- Holds one end of a lead screw behind a turning faceplate and takes its thrust.
- Datum: the plate's rear face and its centre; r runs outward along the screw.
- The screw's axis is 44 mm behind the rear face. Its bush is 24 mm outside and 25 mm long, with a flange that must bear on a face at r = 555 mm.
- The screw's plain end stops at r = 625 mm, where a spanner goes on.
- The plate is 24 mm thick. A slot 32 mm wide runs in it along the screw, out to r = 606 mm.
- Nothing may stand more than 80 mm behind the rear face.
- Thrust: 17 kN outward, when one jaw touches first.
- Two per machine, 240 a year.

The thrust acts 44 mm off the plate, so it tries both to slide the block and to tip it about its outer edge.

Four M12 from the plate's front hold it. The slot takes the middle, so they stand 32 mm to each side, at r = 572 and 608 mm. At 40 kN each and friction of 0.15 they resist 24 kN of sliding. Tipping, 17 kN × 44 mm, pulls the inner pair with about 7 kN each, well under their preload.

These screws set the size: 90 mm wide and 65 mm long, from r = 555 to 620 mm, which leaves the spanner's end free. The block stands 74 mm behind the plate, with 18 mm of steel under the bore, inside the limit of 80. Its rear corners are cut off by 12 mm.

It is milled from a block of C45 in two set-ups. The bore goes through at 24 mm, so the bush presses in from the thrust side.

The model, in CadQuery:

```python
"""Screw block. x is the brief's r; z points to the plate's front and is 0 on its front face, so the rear face, the brief's datum, lies at z = -24."""

from math import radians, tan
import cadquery as cq

PITCH = {3: 0.5, 4: 0.7, 5: 0.8, 6: 1, 8: 1.25, 10: 1.5, 12: 1.75, 16: 2}
TAP_DRILL = {3: 2.5, 4: 3.3, 5: 4.2, 6: 5, 8: 6.8, 10: 8.5, 12: 10.2, 16: 14}
LEAD_IN = 0.5  # chamfer on seats, spigots and shaft ends

PLATE_T = 24
SCREW_Z = -68
SCREW_BUSH = (24, 28)
BLOCK_R, BLOCK_L, BLOCK_HALF, BLOCK_Z = 555, 65, 45, -98
BLOCK_SCREWS = [(x, y) for x in (572, 608) for y in (-32, 32)]


def tapped_hole(d, depth):
    """The cutter of a blind tapped hole, its mouth at the origin and its point towards -z."""
    r, core, floor = d / 2, TAP_DRILL[d] / 2, -depth - 2 * PITCH[d]
    return (
        cq.Workplane("XZ")
        .polyline([(0, 1.5), (r, 1.5), (r, -depth), (core, -depth), (core, floor), (0, floor - core * tan(radians(20)))])
        .close()
        .revolve(360, (0, 0), (0, 1))
        .val()
    )


block = (
    cq.Workplane("XY", origin=(BLOCK_R, 0, BLOCK_Z))
    .box(BLOCK_L, 2 * BLOCK_HALF, -PLATE_T - BLOCK_Z, centered=(False, True, False))
    .edges("|X and <Z")
    .chamfer(12)
)

block = (
    block.faces("<X")
    .workplane(origin=(BLOCK_R, 0, SCREW_Z))
    .hole(SCREW_BUSH[0])
    .faces("<X")
    .edges("%CIRCLE")
    .chamfer(LEAD_IN)
)

tap = tapped_hole(12, 23)
for x, y in BLOCK_SCREWS:
    block = block.cut(cq.Workplane(obj=tap.translate(cq.Vector(x, y, -PLATE_T))))

result = block
```
